At the top of a pole-mounted disconnect switch, a guide must catch the swinging blade, steer it to within 2 mm of the middle, stop its overtravel and carry a portable loadbreak tool on either side. The guide sits on a steel bar 32 mm wide that leans 20° from upright, its top toward the blade; the closed blade lies parallel to the bar. Measured square to the bar's front face, on its centreline, the blade's axis lies 28 mm ahead; the blade's fitting is 30 mm in diameter there and has a 14 mm wide pad facing the bar, 11 mm ahead of it, which may move back only 1 mm. The tool's anchor fits a 10 mm round bar, pulls with up to 250 N and must not slide off; the guide lives outdoors for 30 years, and 30,000 are needed a year.

One 10 mm rod does all four jobs. Its straight middle is welded to the bar, so its front stands 10 mm out and stops the pad after 1 mm.

Each side turns forward through a 15 mm radius into an arm that opens by 13°. The arms leave 1.7 mm on each side of the 30 mm fitting and widen toward the front to gather a blade that comes in off-centre. They then rise into horns of 23 mm radius, splayed 18° outward. The rod is welded on with its arms tipped up 8° from square to the bar. The horns turn 104°, so even on the leaning bar their tips lean back about 6° past upright and keep the tool's anchor on; welded square, they would lean about 2° forward.

A 250 N pull at the horn, 65 mm from the weld, gives 250 × 65 / 98 ≈ 165 MPa, below the 235 MPa yield of S235. The rod is bent cold with straights between the bends and galvanised after welding. The tips have 2.5 mm chamfers.

CAD program (OpenSCAD, mm):

```openscad
// Hooks. One rod, bent to two horns that guide the blade in and carry the loadbreak tool.
// The origin is the middle of the rod's axis, 5 mm ahead of the bar's front face; x runs forward, y across the bar.
// Drawn with level arms; on the bar the part is tipped up 8° about y.

$fn = 96;
eps = 0.01;

HOOK_D = 10;
HOOK_BACK = 10;
HOOK_ARM = 26;
HOOK_TIP = 6;
HOOK_CHAMFER = 2.5;
CORNER_R = 15;
CORNER_ANGLE = 77;
HORN_R = 23;
HORN_ANGLE = 104;
HORN_SPLAY = 18;


module bend(r, angle) {
    rotate_extrude(angle = angle)
        translate([r, 0])
            circle(d = HOOK_D);
}

module tip() {
    translate([0, 0, -eps])
        hull() {
            cylinder(d = HOOK_D, h = HOOK_TIP - HOOK_CHAMFER + eps);
            cylinder(d = HOOK_D - 2 * HOOK_CHAMFER, h = HOOK_TIP + eps);
        }
}

module horn() {
    rotate([90 - HORN_SPLAY, 0, 0])
        translate([0, HORN_R, 0])
            rotate(-90) {
                bend(HORN_R, HORN_ANGLE);
                rotate(HORN_ANGLE)
                    translate([HORN_R, 0, 0])
                        rotate([-90, 0, 0])
                            tip();
            }
}

// From the middle of the rod to the tip of one horn.
module hook() {
    rotate([-90, 0, 0])
        translate([0, 0, -eps])
            cylinder(d = HOOK_D, h = HOOK_BACK / 2 + 2 * eps);
    translate([CORNER_R, HOOK_BACK / 2, 0]) {
        rotate(180 - CORNER_ANGLE)
            bend(CORNER_R, CORNER_ANGLE);
        rotate(90 - CORNER_ANGLE)
            translate([0, CORNER_R, 0]) {
                translate([-eps, 0, 0])
                    rotate([0, 90, 0])
                        cylinder(d = HOOK_D, h = HOOK_ARM + 2 * eps);
                translate([HOOK_ARM, 0, 0])
                    horn();
            }
    }
}


union() {
    hook();
    mirror([0, 1, 0])
        hook();
}
```
